A spray nozzle hangs below a drone's motor pod on a rod, joined by a flexible hose coupling of 10 mm bore and 16 mm outside. This part fixes the coupling to the pod and feeds it with liquid. The pod offers a flat pad with two M3 threads 26 mm apart, and the coupling points straight away from it. The supply connector has a G1/8 male thread 7 mm long with a face seal, and comes in square to the coupling and to the line of the screws. A 7 mm wide ear clamp closes the coupling. The pump's bypass opens at 5 bar; the liquids are pesticide and fertiliser, and the rod is knocked now and then. Yearly need: 2,000.

Bracket, elbow and hose tail become one moulding in glass-filled nylon, which leaves only two joints to seal.

The flange is 34 mm across and 3 mm thick, wide enough for the screw heads beside the 16.5 mm barrel. The supply enters through a boss 15 mm across, centred 21 mm below the pad, with its sealing face 14 mm from the axis. The G1/8 thread is cut after moulding.

Liquid turns down a 7 mm bore, which widens slightly toward its mouth so that the core draws out. It is blind at the flange, so the pad needs no seal.

The tail is 14 mm long. Its 11.2 mm neck stretches the 10 mm coupling, and a barb stands 0.7 mm proud at the end. At 5 bar the coupling is pushed off with 0.5 x 99 mm² = 49 N. The ear clamp sits on the neck behind the barb, which holds it there.

CAD program (CadQuery, mm):

```python
"""Rod mount."""

import cadquery as cq

CLEAR = {3: 3.4, 4: 4.5, 5: 5.5, 6: 6.6}  # ISO 273 clearance holes
MOUNT_FLANGE_D, MOUNT_FLANGE_T, MOUNT_D, MOUNT_L, MOUNT_SPIGOT, MOUNT_BORE, MOUNT_SCREW_Y, MOUNT_PORT_Z = 34, 3, 16.5, 30, 14, 7, 13, -21
MOUNT_BOSS_D = 15
MOUNT_BOSS_L = 14
G18_D = 9.73
G18_L = 7
BARB_L = 4
BARB_H = 0.7
SPIGOT_NECK_D = 11.2


def spin(profile):
    """Revolves (radius, z) points about an upright axis."""
    return cq.Workplane("XZ").polyline(profile).close().revolve(360, (0, 0), (0, 1))


def spin_port(profile):
    """Revolves (x, radius) points about the axis of the side port."""
    return (
        cq.Workplane("XY", origin=(0, 0, MOUNT_PORT_Z))
        .polyline(profile).close()
        .revolve(360, (0, 0), (1, 0))
    )


def mount_bore():
    return spin([(0, -MOUNT_L - MOUNT_SPIGOT), (MOUNT_BORE / 2 + 0.4, -MOUNT_L - MOUNT_SPIGOT),
                 (MOUNT_BORE / 2, -MOUNT_FLANGE_T), (0, -MOUNT_FLANGE_T)])


def port_thread():
    """The tapped port, with the drill's point."""
    d, depth, tap_depth = 8.8, G18_L + 3.2, G18_L + 1.5
    mouth = -MOUNT_BOSS_L
    return spin_port([(mouth, 0), (mouth, G18_D / 2), (mouth + tap_depth, G18_D / 2),
                      (mouth + tap_depth, d / 2), (mouth + depth, d / 2), (mouth + depth + 0.3 * d, 0)])


end, t, neck = -MOUNT_L - MOUNT_SPIGOT, -MOUNT_FLANGE_T, SPIGOT_NECK_D / 2
body = spin([(0, 0), (MOUNT_FLANGE_D / 2, 0), (MOUNT_FLANGE_D / 2 - 0.2, t), (MOUNT_D / 2 + 1, t),
             (MOUNT_D / 2 + 0.2, t - 0.8), (MOUNT_D / 2 - 0.2, -MOUNT_L), (neck, -MOUNT_L - 0.2),
             (neck, end + BARB_L + 0.2), (neck + BARB_H, end + BARB_L), (neck - 0.5, end), (0, end)])
boss = spin_port([(0, 0), (0, MOUNT_BOSS_D / 2 + 0.25), (-MOUNT_BOSS_L, MOUNT_BOSS_D / 2), (-MOUNT_BOSS_L, 0)])
port = spin_port([(0, 0), (0, 3.5), (-MOUNT_BOSS_L, 3.75), (-MOUNT_BOSS_L, 0)])
screws = (
    cq.Workplane("XY")
    .pushPoints([(0, -MOUNT_SCREW_Y), (0, MOUNT_SCREW_Y)])
    .circle(CLEAR[3] / 2)
    .extrude(-MOUNT_FLANGE_T)
)

result = body.union(boss).cut(port).cut(mount_bore()).cut(screws).cut(port_thread())
```
